The torch head of a welding carriage hangs on the end of a horizontal arm and must turn in plan by ±35 degrees, set by hand and locked with one screw. Design the bracket between the two.

Zero is the pivot, on the arm's top face; x points outward, z up. The arm is 45 mm wide and 15 mm thick, and ends at x = 35 with 1 mm corner chamfers. It has M6 threads at x = 0, the pivot, and at x = 30, the lock. A spring washer goes under the pivot screw's head.

The head's back is a flat face at x = 50, 60 mm wide, from z = -73 to 28. It has M5 threads at y = ±20, z = -10 and -42.

Head and torch weigh 52 N, acting at x = 104, y = 110. The arm's corners must clear the bracket at every angle. Spatter lands on it. Quantity: 300 a year.

A flat top and a flat back at right angles make an angle section. The bracket is therefore sawn from 60 x 60 x 6 mm 6061-T6 angle, 60 mm long to match the head. The angle is ordered with a square inner corner, as the 6 mm root radius of structural angle would foul the arm's corners. Only the round end, the slot and the holes remain to be cut, and anodising finishes it.

The top leg lies on the arm. It has a 6.2 mm pivot hole and a 6.6 mm curved slot of 30 mm radius, which lets the lock screw pass through ±35 degrees. The end behind the pivot is rounded to 30 mm radius.

The hanging leg reaches z = -54 and takes the four M5 screws in 5.5 mm holes. Its inner face is at x = 44. At 35 degrees the arm's corners reach 41 mm, so 3 mm stays free. The upper screws' heads lie level with the arm: M5 cap heads, 5 mm high, leave its corners 1 mm as they swing past, so no washers may go under them.

About the lock screw the load makes 52 N × 74 mm = 3.8 N m of bending and, as the torch hangs to one side, 52 N × 110 mm = 5.7 N m of twist. If only the 19 mm of width beside the slot carried both, as two strips of 9.5 x 6 mm, the bending stress would be 34 MPa and the shear stress 36 MPa. Together they count as √(34² + 3 × 36²) = 71 MPa, which this alloy, with a yield strength of 240 MPa, bears easily.

The part in CadQuery (millimetres):

```python
"""Swivel bracket."""

import math

import cadquery as cq

CLEARANCE = {3: 3.4, 4: 4.5, 5: 5.5, 6: 6.6, 8: 9}
ARM_TOP = 130
SWIVEL_X, SWIVEL_R, SWIVEL_RANGE, SWIVEL_T, SWIVEL_DROP = 141, 30, 35, 6, 54
SLIDE_X = 191
SLIDE_Z = 57
SLIDE_W = 60
SLIDE_MOUNT_YS = (-20, 20)
SLIDE_MOUNT_ZS = (31, 63)


def polar(radius, angle):
    return radius * math.cos(math.radians(angle)), radius * math.sin(math.radians(angle))


back = SLIDE_X - SWIVEL_X
plate = (
    cq.Workplane("XY")
    .moveTo(back - SLIDE_W / 2, -SLIDE_W / 2)
    .lineTo(back, -SLIDE_W / 2)
    .lineTo(back, SLIDE_W / 2)
    .lineTo(back - SLIDE_W / 2, SLIDE_W / 2)
    .threePointArc((back - SLIDE_W, 0), (back - SLIDE_W / 2, -SLIDE_W / 2))
    .close()
    .extrude(SWIVEL_T)
)

outer = SWIVEL_R + CLEARANCE[6] / 2
inner = SWIVEL_R - CLEARANCE[6] / 2
slot = (
    cq.Workplane("XY")
    .moveTo(*polar(outer, -SWIVEL_RANGE))
    .threePointArc((outer, 0), polar(outer, SWIVEL_RANGE))
    .tangentArcPoint(polar(inner, SWIVEL_RANGE), relative=False)
    .threePointArc((inner, 0), polar(inner, -SWIVEL_RANGE))
    .tangentArcPoint(polar(outer, -SWIVEL_RANGE), relative=False)
    .close()
    .extrude(SWIVEL_T)
)

flange = cq.Workplane("XY", origin=(back - SWIVEL_T, -SLIDE_W / 2, -SWIVEL_DROP)).box(
    SWIVEL_T, SLIDE_W, SWIVEL_DROP, centered=False
)
pivot = cq.Workplane("XY").circle(6.2 / 2).extrude(SWIVEL_T)
mounts = (
    cq.Workplane("YZ", origin=(back, 0, 0))
    .pushPoints([(y, SLIDE_Z + z - ARM_TOP) for y in SLIDE_MOUNT_YS for z in SLIDE_MOUNT_ZS])
    .circle(CLEARANCE[5] / 2)
    .extrude(-SWIVEL_T)
)

result = plate.cut(slot).union(flange).cut(pivot).cut(mounts)
```
